A portable tennis ball launcher stands on four of these, on hard or clay courts with grit about, and 8,000 are needed a year. Measured from the court, the underside of the base plate is at 39 mm; an M10 bolt comes down through it to 12 mm, with an 8.4 mm high nut against the plate, and a rubber pad 3 mm thick and 38 mm across its top is glued on below. The loaded machine weighs about 220 N, and one corner may take all of it when a player sets it down carelessly.

Nut and pad leave 39 − 8.4 − 3 = 27.6 mm, and that is the foot's height. The lower 16 mm is a disc 39 mm across, so the whole top of the pad is backed. Above it a 20 mm neck leaves 5 mm of wall round the M10 thread. The bolt engages over 18.6 mm, nearly two diameters, which suits a thread in aluminium.

The shape is round throughout, so it is turned from 6061 bar, tapped right through and parted off in one chucking. The alloy resists corrosion on damp courts. Steel would add about 110 g to each foot for strength that 220 N doesn't need. The shoulder between neck and disc slopes, so grit doesn't pack into a corner there, and the outer edges are chamfered.

CAD program (OpenSCAD, mm):

```openscad
// Foot. z = 0 is its underside, which lies on the pad, 3 mm above the court.

$fn = 96;

BASE_Z = 39;
FOOT_D = 39;
FOOT_H = 16;
FOOT_NECK = 20;
PAD_H = 3;

FOOT_TOP = BASE_Z - 8.4 - PAD_H;  // up to the M10 nut

eps = 0.01;

module foot_outline() {
    r = FOOT_D / 2;
    neck = FOOT_NECK / 2;
    polygon([
        [0, FOOT_TOP],
        [neck - 0.5, FOOT_TOP],
        [neck, FOOT_TOP - 0.5],
        [neck, FOOT_H + 4],
        [neck + 2, FOOT_H + 2],
        [r - 1, FOOT_H],
        [r, FOOT_H - 1],
        [r, 0.5],
        [r - 0.5, 0],
        [0, 0]
    ]);
}

module foot() {
    difference() {
        rotate_extrude() foot_outline();
        translate([0, 0, -eps]) cylinder(r = 5, h = FOOT_TOP + 2 * eps);  // M10
    }
}

foot();
```
